- Closes the warm end of a refrigerator's 57 mm cylinder, and houses two gas valves, a rod bush and a seal. Origin: cylinder axis, on the base; x towards the motor.
- Base: M5 at (-52.5, ±24), (-30, ±46.5), (27, ±46.5). The plate fills the bore's top 6 mm. An O-ring lies round it in the base, in a 63.8 mm counterbore 2 deep, and seals on the plate's underside.
- Crankcase, above: M5 from below at (-17, ±37), (38, ±30); 4 mm dowels at (-38, ±32); 66 mm cavity round (7, 0). It hides the last two base screws, yet plate, crankcase and motor must lift out together.
- Rod 7.98 mm; bush 10 x 15 above; seal 15 x 3.5 and M18 gland below.
- Valves, from above: 15.3 mm to 8.2 deep, 13.7 to 14; inlet (17, -10), exhaust (26, 10). Springs end 27 mm down. A bracket on top holds the valves down: M4 at (12.5, 8), (30.5, -8).
- Supply flange: +x end, y -6, 14.5 mm up; 12.7 mm spigot, four M4 on a 26 mm circle. Exhaust goes to the crankcase.
- Helium at 2 MPa, factor 2 on yield.
- 600 a year.

The valve springs set the thickness. They end 27 mm down, and 2 mm of floor makes 29 mm where a pocket overhangs the spigot. A 12 mm disc that thin sees 0.75 x 2 x 6² / 2² = 14 MPa, against about 276 MPa yield. I mill the plate from 6061-T6, since 600 a year would not repay casting patterns.

- **Alignment.** A 56.95 mm spigot centres the rod on the cylinder. Two dowels keep the crankcase's bush in line with the one here.
- **Hidden base screws.** They stand in open corner bays on an 8 mm floor, where a spanner enters from the side. The other four are sunk from above.
- **Crankcase screws.** Their heads sit in notches and wells under 7 mm roofs, clear of the base.
- **Gas ways.** A 6 mm drilling feeds the inlet pocket. From the inlet valve, a 4 mm side drilling meets one down to the cylinder; an M6 plug shuts its outer end. A 5 mm slot beside the exhaust valve opens upward into the crankcase.

The part in build123d (millimetres):

```python
"""Valve plate."""

from math import cos, radians, sin
from build123d import *

M3, M4, M5, M6 = (3, 0.5), (4, 0.7), (5, 0.8), (6, 1)
CLEAR = {M3: 3.4, M4: 4.5, M5: 5.5, M6: 6.6}
SUNK_HEAD = (9, 5.5)  # counterbore of an M5 socket head
TAP_DEPTH = 8.5
GLAND_TAP = 6
SNUG = 0.05
SLIP = 0.1
PIN_FIT = 0.02
EDGE = 0.5
O010, O012, O013, O014, O017, O020, O031, O044 = [(bore, 1.78) for bore in (6.1, 9.3, 10.8, 12.4, 17.2, 22, 44.2, 95)]
O111, O120, O129, O136, O139, O140, O148, O172 = [(bore, 2.62) for bore in (10.8, 25.1, 39.3, 50.5, 55.2, 56.8, 69.5, 209.2)]
ROOM = {1: (1.5, 0.8), 1.78: (2.4, 1.4), 2.62: (3.5, 2)}
B6804 = (20, 32, 7, 23.8)
Z_BASE = 359
PORT_PILOT = 4
SPRING_L = 10.5
BORE_1 = 57
Z_WARM = 353
SEAL_W = 3.5
GAS_D = 4
PLATE_L, PLATE_W, PLATE_T, PLATE_CORNER = 117, 104, 29, 25
Z_CASE = Z_BASE + PLATE_T
CAVITY_AT = (7, 0)
NOTCH_W, NOTCH_ROOF, WELL_D = 12.7, 7, 10
HEAD_SCREWS = [(x, side * y) for x, y in ((-52.5, 24), (-30, 46.5)) for side in (-1, 1)]
HEAD_BOLTS, BAY_R, BAY_FLOOR = [(27, -46.5), (27, 46.5)], 9.5, 8  # in corner bays, where a spanner reaches them with the motor on
DOWELS, DOWEL, DOWEL_HOLE = [(-38, -32), (-38, 32)], (4, 12), 7  # they keep the crankcase's rod bush in line with the one here
NOTCH_SCREWS = [(-17, -37), (-17, 37)]
WELL_SCREWS = [(38, -30), (38, 30)]
PORT_TAP = 11
BUSHING_D = 10
BUSHING_L = 15
ROD_CLEAR = 8.5
GLAND_THREAD = (18, 1)
GLAND_L = 8
ROD_SEAL_BORE = 15
CRANK_T = 7
X_CRANK = 6
ECCENTRIC_L = 8.5
ECCENTRIC_RIM = (22, 1)
X_CAMS = X_CRANK + CRANK_T + ECCENTRIC_L
CAM_OFFSET = ECCENTRIC_RIM[1] + B6804[2] / 2
VALVE_Y = 10
INLET_AT, EXHAUST_AT = (X_CAMS - CAM_OFFSET, -VALVE_Y), (X_CAMS + CAM_OFFSET, VALVE_Y)
INLET_DUCT, EXHAUST_DUCT, OUTLET_AT, OUTLET_D = (10, -20), (20, VALVE_Y), (EXHAUST_AT[0], 0), 5
VALVE_D = 13.7
VALVE_L = 14
CHAMBER_D = 12
GALLERY, GALLERY_LEAD = (15.3, 8.2), 1.4  # the lower O-ring passes the ducts untouched, and enters its bore by a cone
STEM_HEAD = (9.5, 1.5)
STEM_NECK = (4.7, 1)
Z_SEAT = Z_CASE - VALVE_L
Z_SPRING = Z_SEAT - STEM_NECK[1] - STEM_HEAD[1] - SPRING_L
BRACKET_SCREWS = [(-9, 8), (9, -8)]
LINE_D = 12.7
Y_SUPPLY_PORT = -6
Z_SUPPLY = Z_BASE + PLATE_T / 2
SUPPLY_D = 6
SUPPLY_PCD = 26


def polar(radius, angle):
    return radius * cos(radians(angle)), radius * sin(radians(angle))


def circle(pcd, count, start=0, at=(0, 0)):
    """Places on a bolt circle."""
    return [(at[0] + x, at[1] + y) for x, y in (polar(pcd / 2, start + 360 * k / count) for k in range(count))]


CENTRE = [(0, 0)]


def turned(*steps, z=0, mode=Mode.ADD):
    """Round steps along +z, each (diameter, length) or a cone (diameter, end diameter, length)."""
    points = [(0, z)]
    for *diameters, length in steps:
        points += [(diameters[0] / 2, z), (diameters[-1] / 2, z + length)]
        z += length
    with BuildSketch(Plane.XZ) as half:
        Polygon(*dict.fromkeys(points), (0, z), align=None)
    revolve(half.sketch, Axis.Z, mode=mode)


def holes(face, places, *steps):
    """Stepped holes into a face, each step (diameter, depth from the face)."""
    with Locations(*[face.location * Pos(*place) for place in places]):
        for d, depth in steps:
            Cylinder(d / 2, depth, align=(Align.CENTER, Align.CENTER, Align.MAX), mode=Mode.SUBTRACT)


def tapped(thread, depth):
    """The steps of a tapped hole: the thread, and the core hole three pitches deeper."""
    d, pitch = thread
    return (d, depth), (round(d - pitch, 1), depth + 3 * pitch)


def seat(ring):
    """The counterbore in which an O-ring lies round a spigot."""
    width, depth = ROOM[ring[1]]
    return ring[0] + 2 * width, depth


def groove(face, at, ring, width):
    """The groove for an O-ring in a flat face."""
    with BuildSketch(face) as track, Locations(at):
        Circle((sum(ring) + width) / 2)
        Circle((sum(ring) - width) / 2, mode=Mode.SUBTRACT)
    extrude(track.sketch, -seat(ring)[1], mode=Mode.SUBTRACT)


def funnels(z, places, bore, mouth, length):
    """Lead-in cones that narrow from z down to a bore."""
    with Locations(*[(x, y, z) for x, y in places]):
        Cone(bore / 2, mouth / 2, length, align=(Align.CENTER, Align.CENTER, Align.MAX), mode=Mode.SUBTRACT)


def top(z):
    return Plane.XY.offset(z)


def under(z):
    """A face that looks down: its y runs against the piece's."""
    return Plane((0, 0, z), (1, 0, 0), (0, 0, -1))


def bays():
    with BuildSketch() as corners:
        with Locations(Vector(HEAD_BOLTS[1]) - (BAY_R, BAY_R)):
            RectangleRounded(2 * PLATE_CORNER, PLATE_CORNER, BAY_R, align=Align.MIN)
        mirror(about=Plane.XZ)
    return corners.sketch


ACCESS_AT, SUPPLY_AT = (INLET_DUCT[0], PLATE_T - VALVE_L / 2 + EDGE), (Y_SUPPLY_PORT, Z_SUPPLY - Z_BASE)
SUPPLY_TAPS, SUPPLY_DUCT = circle(SUPPLY_PCD, 4, 45, SUPPLY_AT), (Y_SUPPLY_PORT, SUPPLY_AT[1] - SUPPLY_D / 2)
BRACKET_TAPS = [(X_CAMS + x, y) for x, y in BRACKET_SCREWS]
CROSS_DUCT_L, SUPPLY_DUCT_L = PLATE_W / 2 - VALVE_Y, PLATE_L / 2 - INLET_AT[0] - 1
DUCTS = [(INLET_DUCT, ACCESS_AT[1] + 1), (EXHAUST_DUCT, PLATE_T - VALVE_L - 2.5)]

spigot, roof = Z_BASE - Z_WARM, PLATE_T - NOTCH_ROOF
side, end = Plane.XZ.offset(PLATE_W / 2), Plane.YZ.offset(PLATE_L / 2)
with BuildPart() as p:
    with BuildSketch() as outline:
        Rectangle(PLATE_L, PLATE_W)
        chamfer(outline.vertices(), PLATE_CORNER)
    extrude(amount=PLATE_T)
    turned((BORE_1 - SNUG, spigot), z=-spigot)
    with BuildSketch():
        for x, y in NOTCH_SCREWS:
            SlotCenterPoint((x, 1.5 * y), (x, y), NOTCH_W)
    extrude(amount=roof, mode=Mode.SUBTRACT)
    holes(under(0), WELL_SCREWS, (WELL_D, roof))
    holes(top(PLATE_T), NOTCH_SCREWS + WELL_SCREWS, (CLEAR[M5], NOTCH_ROOF))
    holes(top(PLATE_T), HEAD_SCREWS, (CLEAR[M5], PLATE_T), SUNK_HEAD)
    extrude(top(BAY_FLOOR) * bays(), PLATE_T, (0, 0, 1), mode=Mode.SUBTRACT)
    holes(top(BAY_FLOOR), HEAD_BOLTS, (CLEAR[M5], BAY_FLOOR))
    holes(top(PLATE_T), DOWELS, (DOWEL[0] - PIN_FIT, DOWEL_HOLE))
    groove(top(PLATE_T), CAVITY_AT, O148, ROOM[O148[1]][0])
    # Bushing, rod seal and gland
    holes(top(PLATE_T), CENTRE, (BUSHING_D, BUSHING_L), (ROD_CLEAR, PLATE_T))
    holes(under(-spigot), CENTRE, (GLAND_THREAD[0], GLAND_TAP), (GLAND_THREAD[0] - GLAND_THREAD[1], GLAND_L), (ROD_SEAL_BORE, GLAND_L + SEAL_W))
    # Valve pockets and their ducts to the cylinder
    holes(top(PLATE_T), [INLET_AT, EXHAUST_AT], GALLERY, (VALVE_D, VALVE_L), (CHAMBER_D, Z_CASE - Z_SPRING))
    funnels(PLATE_T - GALLERY[1], [INLET_AT, EXHAUST_AT], VALVE_D, GALLERY[0], GALLERY_LEAD)
    with BuildSketch(top(PLATE_T)):
        SlotCenterPoint((Vector(EXHAUST_AT) + OUTLET_AT) / 2, OUTLET_AT, OUTLET_D)
    extrude(amount=EDGE - GALLERY[1], mode=Mode.SUBTRACT)
    holes(top(PLATE_T), BRACKET_TAPS, *tapped(M4, TAP_DEPTH))
    for place, reach in DUCTS:
        holes(top(reach), [place], (GAS_D, reach + spigot))
    holes(side, [ACCESS_AT], seat(O010), *tapped(M6, PORT_TAP), (GAS_D, CROSS_DUCT_L))
    with Locations(side.location * Pos(*ACCESS_AT, -CROSS_DUCT_L)):  # the drill's point
        Cone(0, GAS_D / 2, 0.3 * GAS_D, align=(Align.CENTER, Align.CENTER, Align.MAX), mode=Mode.SUBTRACT)
    # Helium supply
    holes(end, [SUPPLY_AT], seat(O014), (LINE_D + SLIP, 2 * PORT_PILOT))
    holes(end, [SUPPLY_DUCT], (SUPPLY_D, SUPPLY_DUCT_L))
    holes(end, SUPPLY_TAPS, *tapped(M4, TAP_DEPTH))

result = p.part
```
